An indoor robot, 17.2 kg laden, needs a frame to join its axles, motors, batteries and shell and let air up to them; 120 a year. Taking x forward, y left and z up from the floor under its middle, in mm, the axles at x 145.5, z 50 hang 18 below the feet of 67-long blocks with M6 bolts at x 119/172, y ±33/±83, which belts outboard of y ±101 pull backward, and the motor feet (M4, x 75.2/103.2, y ±53/±77) slide ±3 along x. M4 also takes columns (159.5/-156.5, ±58), nose brackets (132, ±58), ball bracket (-140/-180, ±58), battery strap (-22, ±104), driver (-110, ±42.5), fuse (-113, 98) and, at z 59, belt guards (x 38/88, y ±96) and skirts (x -40/-3.5, y ±128; x -194.5, y ±70); M3 takes speaker (-108, -58/-114) and resistor (-161.3, 19.9; -182.7, -19.9); tied leads rise at (154, 0).

Axles at 50 mm, 18 below the blocks' feet, put the underside at 68. One 2 mm steel sheet, laser cut, folded and powder coated, can take clinch nuts for most of the fixings and needs no tooling.

It is 256 mm wide behind and 192 wide ahead of x 15, measured over its turned-down flanges. These stop short of the wheel pulleys, where the sheet's bare edge at y 92 stays 9 mm clear of the pulleys' flanges. Flanges turned down 20 mm give the skirts and guards their nuts at z 59, and stiffen the sheet.

The belts pull the blocks backward, so each block foot rests against a 4 mm dowel. The four dowel holes lie in line at x 110 and are reamed, because they square the axles. The motor feet get 4.5 mm slots with 6 mm between end centres.

Windows under the batteries, driver and motors let air through, and a ring of holes lets the speaker sound downward. A lug folded up behind the lead hole gives the leads something to be tied to.

CAD program (build123d, mm):

```python
"""Lower chassis."""

import math
from build123d import *

HALF_LENGTH = 211
HALF_WIDTH = 146
UPPER_X, LOWER_X = 1.5, -1.5  # middles of the shell above and below the light band
TUCK_IN = 17
SKIN = 1
EDGE_BREAK, SHORT_EDGE = 0.2, 5  # the cut edges of panels and chassis are brushed off so far, but for the short ones in the reliefs
SKIRT_SCREW_X, SKIRT_SCREW_Z = (-38.5, -2), 59
REAR_SCREW_Y = 70
AXLE_X = 145.5
WHEEL_D = 100
AXLE_Z = WHEEL_D / 2
CLEAR = {2: 2.4, 3: 3.4, 4: 4.5, 5: 5.5}  # ISO 273 medium
CLINCH_HOLE = {3: 4.2, 4: 5.4, 5: 6.4, 6: 8.7}  # self-clinching nuts
SIDES = (-1, 1)  # right, left
MOTOR_X = AXLE_X - 56.3
BLOCK_Y = (33, 83)
BLOCK_L = 67
BLOCK_HEIGHT = 18
BLOCK_BOLTS = 53
DOWEL_D = 4
DOWELS = [(AXLE_X - (BLOCK_L + DOWEL_D) / 2, s * y) for s in SIDES for y in BLOCK_Y]
FOOT_HALF = 21
TENSION = 3
FOOT_NUTS = [(s * 14, y) for s in (-1, 1) for y in (53, 77)]
PLATE = 2
BASE_Z = AXLE_Z + BLOCK_HEIGHT
BASE_TOP = BASE_Z + PLATE
BASE_FRONT, BASE_STEP, BASE_NARROW, BASE_CORNER, SKIRT_FLANGE = 183, 15, 96, 44, 20
BASE_WIDE, BASE_REAR = HALF_WIDTH - TUCK_IN - SKIN, LOWER_X - HALF_LENGTH + TUCK_IN + SKIN
COLUMN_X, COLUMN_Y = 158, 58
COLUMNS = [(s * COLUMN_X, t * COLUMN_Y) for s in (-1, 1) for t in (-1, 1)]
NOSE_BRACKET_SCREW_X = 132
BALL_X = -160
BALL_FOOT_HOLES = [(s * 20, t * COLUMN_Y) for s in (-1, 1) for t in (-1, 1)]
BATTERY_X = -22
BATTERY_W = 90
STRAP_SCREW_Y = 104
SPEAKER_X, SPEAKER_Y, SPEAKER_SCREWS = -108, -86, 56
ACCESSORY_X = -110  # the third driver
FUSE_X, FUSE_Y, FUSE_TAB = -100, 98, 13  # just behind the left fairing
GROMMET_HOLE, NOSE_GROMMET = 20, (154, 0)
BASE_WINDOWS = [(BATTERY_X, -BATTERY_W / 2, 66, 56), (BATTERY_X, BATTERY_W / 2, 66, 56), (ACCESSORY_X, 0, 38, 60), (82, 0, 62, 44)]  # air for batteries, driver and motors: middle, length, width
RESISTOR_X = -172
RESISTOR_HOLES = [(s * 10.7, s * 19.85) for s in SIDES]
GUARD_SCREW_X = (38, 88)
LUG_OUT, LUG_W, LUG_H, LUG_NECK, LUG_NOTCH = 18, 10, 13, 7, (6, 9)  # a lug is folded up beside each grommet, and the loom is tied to its neck
NOSE_LUG = 180
DRIVER_SCREWS = 85
STRAP_SCREWS = [(BATTERY_X, s * STRAP_SCREW_Y) for s in SIDES]
DRIVER_HOLES = [(0, s * DRIVER_SCREWS / 2) for s in SIDES]
SPEAKER_HOLES = [(0, s * SPEAKER_SCREWS / 2) for s in SIDES]
NOSE_BRACKET_HOLES = [(NOSE_BRACKET_SCREW_X, s * COLUMN_Y) for s in SIDES]


def edges_of(face):
    return list(zip(face, face[1:] + face[:1]))


def normal_of(face):
    return sum((a.cross(b) for a, b in edges_of(face)), Vector()).normalized()


def shared_edge(faces, new):
    """The first of the faces that has an edge in line with one of the new face's: its number, and both edges' numbers."""
    for i, face in enumerate(faces):
        for e, (a, b) in enumerate(edges_of(face)):
            along = (b - a).normalized()
            for g, ends in enumerate(edges_of(new)):
                low, high = sorted((p - a).dot(along) for p in ends)
                if all((p - a).cross(along).length < 1e-6 for p in ends) and min(high, (b - a).length) - max(low, 0) > 1:
                    return i, e, g


def set_back(face, amounts):
    """The face with each edge moved inward by its amount."""
    n, corners = normal_of(face), []
    ways = [(b - a).normalized() for a, b in edges_of(face)]
    for k, p in enumerate(face):
        before, after = ways[k - 1], ways[k]
        corners.append(p + (after * amounts[k - 1] - before * amounts[k]) / before.cross(after).dot(n))
    return corners


def fold_sheet(outlines, thickness, radius):
    """A base flange and its edge flanges. The outlines lie on one side of the sheet and meet in sharp corners; the first runs anticlockwise as seen from that side."""
    faces, bends = [[Vector(p) for p in outlines[0]]], []
    setbacks = [[0] * len(outline) for outline in outlines]
    for j, outline in enumerate(outlines[1:], 1):
        face = [Vector(p) for p in outline]
        i, e, g = shared_edge(faces, face)
        (a, b), (c, d) = edges_of(faces[i])[e], edges_of(face)[g]
        if (b - a).dot(d - c) > 0:
            face.reverse()
            i, e, g = shared_edge(faces, face)
        n, m = normal_of(faces[i]), normal_of(face)
        angle = math.atan2(n.cross(m).dot((b - a).normalized()), n.dot(m))
        depth = radius + thickness if angle > 0 else -radius  # of the bend's axis under the outlined side
        setbacks[i][e] = setbacks[j][g] = depth * math.tan(angle / 2)
        faces.append(face)
        bends.append((i, e, j, g, angle, depth))
    flats = [set_back(face, amounts) for face, amounts in zip(faces, setbacks)]
    for flat in flats:
        extrude(Face(Wire.make_polygon(flat)), thickness, dir=-normal_of(flat))
    for i, e, j, g, angle, depth in bends:
        (a, b), (d, c), n = edges_of(flats[i])[e], edges_of(flats[j])[g], normal_of(flats[i])
        along = (b - a).normalized()
        p, q = a + along * max((c - a).dot(along), 0), b + along * min((d - b).dot(along), 0)
        section = Face(Wire.make_polygon([p, q, q - n * thickness, p - n * thickness]))
        revolve(section, Axis(p - n * depth, along if angle > 0 else -along), abs(math.degrees(angle)))


def pierce(plane, spots, diameter, depth):
    """Round holes from a plane into the material behind it."""
    with BuildSketch(plane) as holes:
        with Locations(*spots):
            Circle(diameter / 2)
    extrude(holes.sketch, -depth, mode=Mode.SUBTRACT)


def break_edges(sheet, thickness):
    """Chamfers the outline, the windows and the slots of a folded sheet on both sides, from bend to bend. Round holes no wider than the largest for clinch nuts keep their full depth."""
    faces_at, chamfers = {}, []
    for face in sheet.faces():
        for edge in face.edges():
            faces_at.setdefault(edge, []).append(face)
    for flat in sheet.faces().filter_by(GeomType.PLANE).filter_by(lambda f: f.area > thickness * f.outer_wire().length):
        for edge in flat.edges().filter_by(lambda e: round(2 * e.radius, 1) > max(CLINCH_HOLE.values()) if e.is_closed else e.length > SHORT_EDGE):
            corner, up = edge @ 0, flat.normal_at()
            out = next(f for f in faces_at[edge] if f != flat).normal_at(corner)
            if abs(out.dot(up)) < 0.01:
                chamfers.append(Solid.sweep(Face(Wire.make_polygon([corner, corner - up * EDGE_BREAK, corner - out * EDGE_BREAK])), edge))
    add(chamfers, mode=Mode.SUBTRACT)


def flange(a, b, *steps):
    """Outlines of flanges that follow each other from the edge a to b, each reaching one step further."""
    a, b, outlines = Vector(a), Vector(b), []
    for step in map(Vector, steps):
        outlines.append([a, b, b + step, a + step])
        a, b = a + step, b + step
    return outlines


def rectangle(x0, x1, y0, y1, z):
    return [(x0, y0, z), (x1, y0, z), (x1, y1, z), (x0, y1, z)]


def tie_lug(place, thickness):
    """A lug with a neck, folded up out of a window that lets the brake's die through. place: a grommet's middle on the sheet's upper face, its x toward the lug."""
    plane, face, root = Plane(place), LUG_OUT - thickness, LUG_OUT - 3 * thickness
    with BuildSketch(plane) as window:
        with Locations((root + thickness / 2, 0)):
            Rectangle(LUG_H + 4.5 * thickness, LUG_W + 2 * thickness, align=(Align.MIN, Align.CENTER))
    extrude(window.sketch, -thickness, mode=Mode.SUBTRACT)
    half = [(LUG_W, 0), (LUG_W, LUG_NOTCH[0]), (LUG_NECK, LUG_NOTCH[0]), (LUG_NECK, LUG_NOTCH[1]), (LUG_W, LUG_NOTCH[1]), (LUG_W, LUG_H)]
    outlines = rectangle(root, face, -LUG_W / 2, LUG_W / 2, 0), [(face, s * w / 2, z) for s in SIDES for w, z in half[::-s]]
    fold_sheet([[plane.from_local_coords(p) for p in outline] for outline in outlines], thickness, thickness)


def across(x, y, z, way, key=(0, 0, -1)):
    """A place whose z points to the robot's right (-1) or left (1), and whose x points down unless key gives another way."""
    return Plane((x, y, z), x_dir=key, z_dir=(0, way, 0)).location


GUARD_HOLES = [across(x, s * BASE_NARROW, SKIRT_SCREW_Z, s) for s in SIDES for x in GUARD_SCREW_X]
NOSE_LOOM = Pos(*NOSE_GROMMET, BASE_TOP) * Rot(0, 0, NOSE_LUG)
brushed = True

with BuildPart() as chassis:
    z, top = BASE_TOP, Plane.XY.offset(BASE_TOP)
    half = [(BASE_FRONT, BASE_NARROW), (BASE_STEP, BASE_NARROW), (BASE_STEP, BASE_WIDE), (BASE_REAR + BASE_CORNER, BASE_WIDE), (BASE_REAR, BASE_WIDE - BASE_CORNER)]
    outlines = [[(x, y, z) for x, y in half] + [(x, -y, z) for x, y in half[::-1]]]
    for s in SIDES:
        outlines += flange((BASE_STEP, s * BASE_WIDE, z), (BASE_REAR + BASE_CORNER + 8, s * BASE_WIDE, z), (0, 0, -SKIRT_FLANGE))  # carries the side skirt
        outlines += flange((BASE_STEP + 6, s * BASE_NARROW, z), (MOTOR_X + FOOT_HALF, s * BASE_NARROW, z), (0, 0, -SKIRT_FLANGE))  # carries the belt guard
    outlines += flange((BASE_REAR, -80, z), (BASE_REAR, 80, z), (0, 0, -SKIRT_FLANGE)) + flange((BASE_FRONT, -72, z), (BASE_FRONT, 72, z), (0, 0, 14))
    fold_sheet(outlines, PLATE, PLATE)
    pierce(top, [(AXLE_X + k * BLOCK_BOLTS / 2, s * y) for k in (-1, 1) for s in SIDES for y in BLOCK_Y], CLINCH_HOLE[6], PLATE)
    pierce(top, DOWELS, DOWEL_D, PLATE)  # reamed
    pierce(top, [(UPPER_X + x, y) for x, y in COLUMNS] + STRAP_SCREWS, CLEAR[4], PLATE)
    pierce(top, [(BALL_X + x, y) for x, y in BALL_FOOT_HOLES] + [(ACCESSORY_X, y) for _, y in DRIVER_HOLES] + NOSE_BRACKET_HOLES + [(FUSE_X - FUSE_TAB, FUSE_Y)], CLINCH_HOLE[4], PLATE)
    pierce(top, [(SPEAKER_X, SPEAKER_Y + y) for _, y in SPEAKER_HOLES] + [(RESISTOR_X + x, y) for x, y in RESISTOR_HOLES], CLINCH_HOLE[3], PLATE)
    pierce(top, [NOSE_GROMMET], GROMMET_HOLE, PLATE)
    tie_lug(NOSE_LOOM, PLATE)
    for hole in GUARD_HOLES:
        pierce(Plane(hole), [(0, 0)], CLINCH_HOLE[4], PLATE)
    for s in SIDES:
        pierce(Plane((LOWER_X, s * BASE_WIDE, SKIRT_SCREW_Z), x_dir=(1, 0, 0), z_dir=(0, s, 0)), [(x, 0) for x in SKIRT_SCREW_X], CLINCH_HOLE[4], PLATE)
    pierce(Plane.YZ.offset(BASE_REAR + PLATE), [(s * REAR_SCREW_Y, SKIRT_SCREW_Z) for s in SIDES], CLINCH_HOLE[4], PLATE)
    with BuildSketch(top):
        with Locations(*[(MOTOR_X + x, s * y) for x, y in FOOT_NUTS for s in SIDES]):  # the motors slide to tension the belts
            SlotCenterToCenter(2 * TENSION, CLEAR[4])
        for x, y, length, width in BASE_WINDOWS:
            with Locations((x, y)):
                RectangleRounded(length, width, 8)
        with Locations((SPEAKER_X, SPEAKER_Y)):  # speaker grille
            Circle(3.5)
            with PolarLocations(11, 6):
                Circle(3.5)
    extrude(amount=-PLATE, mode=Mode.SUBTRACT)
    if brushed:
        break_edges(chassis.part, PLATE)

result = chassis.part
```
